- A robot's round base has a service opening, through which a fitter changes the backup battery. This part closes it.
- Heights count from the base's underside, and angles from the middle of the opening.
- Opening: 62 mm wide and 108 mm high, centred at 85 mm.
- Round it lies a curved seat of radius 93 mm, sunk 2 mm below the base's outer wall. The sunk area is 101.4 mm wide, measured straight across. It is 130.6 mm high at its sides and 132 mm in the middle.
- Six tapped M4 holes in the seat, at ±25° and at heights of 31, 85 and 139 mm.
- Nothing but screw heads may stand out beyond the outer wall.
- Indoors, IP40; no load beyond a knock.
- 2,000 a year.

A flat lid would need a flat seat cut into a round wall. A rolled sheet follows the wall instead. I take 2 mm of 5052-H32, which rolls cold without cracking and ends flush with the base at 95 mm radius.

The panel spans ±31° and is 128 mm high. That leaves 1.3 to 2 mm above and below in the recess, and about 2 mm at each side for paint and casting tolerance. It overlaps the opening by 10 mm at top and bottom and by about 17 mm at the sides, so the whole seat closes the joint. The six holes are about 10 mm from the edges.

The blank is laser cut with its holes and then rolled. Holes move a little in rolling, so they are 4.5 mm for M4. The corners are rounded by 6 mm.

The part in CadQuery (millimetres):

```python
"""Side panel."""

import math
import cadquery as cq

CLEARANCE = {3: 3.4, 4: 4.5, 5: 5.5, 6: 6.6}
BASE_R = 95
PANEL_ANGLE, PANEL_HEIGHT, PANEL_MIDDLE, PANEL_SHEET, PANEL_CORNER = 31, 128, 85, 2, 6
PANEL_SCREW_ANGLE = 25
PANEL_SCREW_PITCH = 54


def polar(radius, angle):
    return radius * math.cos(math.radians(angle)), radius * math.sin(math.radians(angle))


def radial_plane(radius, angle, z):
    """On the base's round wall, `angle` from the middle of the opening (-y) toward +x."""
    return cq.Plane(
        origin=(*polar(radius, angle - 90), z),
        xDir=(0, 0, 1),
        normal=(*polar(1, angle - 90), 0),
    )


PANEL_SCREWS = [
    radial_plane(BASE_R - PANEL_SHEET, side * PANEL_SCREW_ANGLE, PANEL_MIDDLE + k * PANEL_SCREW_PITCH)
    for side in (-1, 1)
    for k in (-1, 0, 1)
]


def rolled_strip(radius, sheet, angle, height, middle):
    """A strip that lies round the base's axis (z), with its middle toward -y."""
    return (
        cq.Workplane("XZ")
        .center(radius + sheet / 2, middle)
        .rect(sheet, height)
        .revolve(2 * angle, (-radius - sheet / 2, 0), (-radius - sheet / 2, 1))
        .rotate((0, 0, 0), (0, 0, 1), -90 - angle)
    )


radius = BASE_R - PANEL_SHEET
panel = (
    rolled_strip(radius, PANEL_SHEET, PANEL_ANGLE, PANEL_HEIGHT, PANEL_MIDDLE)
    .edges("%LINE and (not |Z)")
    .fillet(PANEL_CORNER)
)
for mouth in PANEL_SCREWS:
    panel = panel.cut(
        cq.Workplane(mouth).workplane(offset=-1).circle(CLEARANCE[4] / 2).extrude(PANEL_SHEET + 2)
    )

result = panel
```
